A sack gripper's jaw is a 3 mm steel plate, folded once, that swings on a 32 mm shaft. Two arms join them; you are designing the arm, 480 a year. From the shaft's centre, the plate's inner face runs parallel to x at a distance of 55, from x = 70 to its inner corner at x = 258. There it folds 54° inward and runs on for about 200. The air cylinder can turn the jaw with up to 131 N m for each arm, and if the tip, 392 from the shaft, is caught, all of that bends the jaw. Cement sacks of 50 kg slide over the inside of the plate and mustn't be torn. The air is full of cement dust.

A caught tip pushes back with 131 N m / 0.392 m = 334 N. At the fold, 200 mm away, that is at most 67 N m, and the 3 mm sheet shouldn't have to take it alone. So the arm doesn't end at the upper panel. It follows the plate round the fold as a rib, 25 mm deep there: 67 N m / (5 × 25² / 6 = 521 mm³) = 129 MPa in the rib alone, before the plate helps.

Past the fold the rib runs 170 down the lower panel and thins out to half a millimetre, so the sack slides over it without catching. The edges the sack touches are brushed round by hand.

The arm is laser-cut from 5 mm S235 and welded to shaft and plate. Its eye is 32.4 in a boss of 25 radius. A small corner is cut away where it would foul the inside of the plate's bend.

CAD program (CadQuery, mm):

```python
"""Jaw arm. It follows the plate round its bend as a rib, and runs out so that the sack slides over it."""

import math
import cadquery as cq


def sin(a):
    return math.sin(math.radians(a))


def cos(a):
    return math.cos(math.radians(a))


def tan(a):
    return math.tan(math.radians(a))


def bearing_of(x, y):
    return math.degrees(math.atan2(y, x))


SHEET = 3
BEND_R = 3
WELD_PLAY = 0.4  # of a hole round what is welded into it
JAW_OFFSET = 58
JAW_KNEE = 260
JAW_BEND = 54
JAW_START = 70  # x of the plate's top edge, which so passes the corners of the gripper's housing by more than a finger's 25 (ISO 13854)
JAW_SHAFT_D = 32
JAW_ARM_T = 5
JAW_BOSS_R = 25
JAW_ARM_ROOT, JAW_RIB, JAW_RIB_L, JAW_RIB_TIP = JAW_START + 8, 25, 170, 0.5  # where the arm meets the plate; its depth in the bend, its run down the lower panel, and its run-out


def tangent_from(point, centre, r, side):
    """Where a line from the point touches the circle, on its left (1) or right (-1) as seen from the centre."""
    reach = point - cq.Vector(*centre)
    angle = bearing_of(reach.x, reach.y) + side * math.degrees(math.acos(r / reach.Length))
    return cq.Vector(centre[0] + r * cos(angle), centre[1] + r * sin(angle))


def eye_outline(corners, centre, r):
    """A plate whose corners run anticlockwise and close round an eye."""
    start = tangent_from(corners[0], centre, r, -1)
    end = tangent_from(corners[-1], centre, r, 1)
    return (
        cq.Workplane("XY")
        .polyline([start, *corners, end])
        .threePointArc((centre[0] - r, centre[1]), start)
        .close()
    )


def eye_plate(corners, r, t, hole):
    """A lug with its eye at the origin."""
    return (
        eye_outline(corners, (0, 0), r)
        .extrude(t)
        .faces("<Z")
        .workplane(origin=(0, 0, 0))
        .hole(hole)
    )


face, relief = JAW_OFFSET - SHEET, 2 * BEND_R
bend = cq.Vector(JAW_KNEE - SHEET * tan(JAW_BEND / 2), face)
down = cq.Vector(cos(JAW_BEND), -sin(JAW_BEND))
inward = cq.Vector(-sin(JAW_BEND), -cos(JAW_BEND))
tip = bend + down * JAW_RIB_L
corners = [
    bend - cq.Vector(tan(JAW_BEND / 2), 1) * JAW_RIB,
    tip + inward * JAW_RIB_TIP,
    tip,
    bend + down * relief,
    bend - cq.Vector(relief, 0),
    cq.Vector(JAW_ARM_ROOT, face),
]

result = eye_plate(corners, JAW_BOSS_R, JAW_ARM_T, JAW_SHAFT_D + WELD_PLAY)
```
